Job: support the free side of a robot's wrist, and let the tool motor's leads through on the swing axis. All z values are from the wrist centre along that axis.

The forearm's cheek runs from z −48 outside to −37.5 inside. It has a Ø38 hole and four M3 threads in its outer face, on a 46 mm circle at 45°. The wrist holds a sealed ball bearing, 25 × 37 × 7, from z −36 to −29. A reducer on the other side already fixes the wrist endwise, so nothing here may push on the bearing.

A Ø19 cable tube turns with the wrist inside your part. Its flange begins at z −28, and the coiled leads outside begin at −56.5. At worst the forearm's 34 N m of roll torque reaches the wrist through supports 65 mm apart, so allow 520 N across the bearing. We build 150 arms a year.

I turn the pin from 6061-T6 in one piece: a flange, a pilot for the cheek, and a journal for the bearing. The load allows aluminium. With 520 N acting 5 mm from the cheek, the Ø25 journal with its Ø21 bore sees 2,600 N mm / 764 mm³ = 3.4 MPa. That bore leaves 1 mm all round the turning tube.

The journal is Ø24.97, so it slides into the bearing. Retaining compound then fixes the ring wherever it lies, and the reducer alone sets the wrist's position. For the same reason the Ø28.5 collar stops 0.5 mm short of the ring.

The Ø37.96 pilot fills the cheek's full 10.5 mm. The flange is Ø54 and 4 mm thick, and with M3 cap heads it ends at z −55, clear of the leads. Its four holes are drilled after turning. The bore opens to Ø27 through the flange.

The part in FreeCAD (millimetres):

```python
"""Wrist pin."""

import math
import FreeCAD as App
import Part
from FreeCAD import Vector

LEAD_IN = 0.4
SLIP = 0.04  # off a pilot's diameter
BONDED = 0.03  # play of a seat that takes retaining compound
FLOAT = 0.5  # gap between the collar and the bearing's inner ring
CLEAR = {2.5: 2.9, 3: 3.4, 4: 4.5, 5: 5.5, 8: 9}
B6805 = (25, 37, 7)
FORE_SIDE = 48
FORK_GAP = 37.5
PIN_PILOT, PIN_FLANGE, PIN_PCD = 38, 54, 46
WRIST_FAR = -36


def polar(r, degrees):
    return (r * math.cos(math.radians(degrees)), r * math.sin(math.radians(degrees)))


def circle_of(pcd, count, start=0):
    return [polar(pcd / 2, start + 360 * k / count) for k in range(count)]


def steps_of(start, steps):
    points = []
    for d, end in steps:
        points += [Vector(d / 2, 0, start), Vector(d / 2, 0, end)]
        start = end
    return points


def half_section(start, outer, inner):
    """The corners of a round piece in the XZ plane, up the outside and down the inside, with a lead-in on every outer corner."""
    points = steps_of(start, outer) + steps_of(start, inner)[::-1]
    out = []
    for k, here in enumerate(points):
        a, b = here - points[k - 1], points[(k + 1) % len(points)] - here
        size = min(LEAD_IN, round(min(a.Length, b.Length) / 3, 1))
        if a.cross(b).y < 0:
            out += [here - a * (size / a.Length), here + b * (size / b.Length)]
        else:
            out.append(here)
    return out


def revolved(points):
    face = Part.Face(Part.makePolygon(points + points[:1]))
    return face.revolve(Vector(0, 0, 0), Vector(0, 0, 1), 360)


def inner_ring_d(size):
    return size[0] + 0.32 * (size[1] - size[0])


def collar(size):
    """The diameter of a shoulder that touches only the inner ring."""
    return math.floor(2 * inner_ring_d(size)) / 2


PIN_SCREWS = circle_of(PIN_PCD, 4, 45)
PIN_END = -FORE_SIDE - 4

outer = [
    (PIN_FLANGE, -FORE_SIDE),
    (PIN_PILOT - SLIP, -FORK_GAP),
    (collar(B6805), WRIST_FAR - FLOAT),
    (B6805[0] - BONDED, WRIST_FAR + B6805[2]),
]
inner = [(27, PIN_END + 4), (21, WRIST_FAR + B6805[2])]
pin = revolved(half_section(PIN_END, outer, inner))

holes = [
    Part.makeCylinder(CLEAR[3] / 2, -FORE_SIDE - PIN_END + 2, Vector(x, y, PIN_END - 1))
    for x, y in PIN_SCREWS
]

result = pin.cut(holes)
Part.show(result)
```
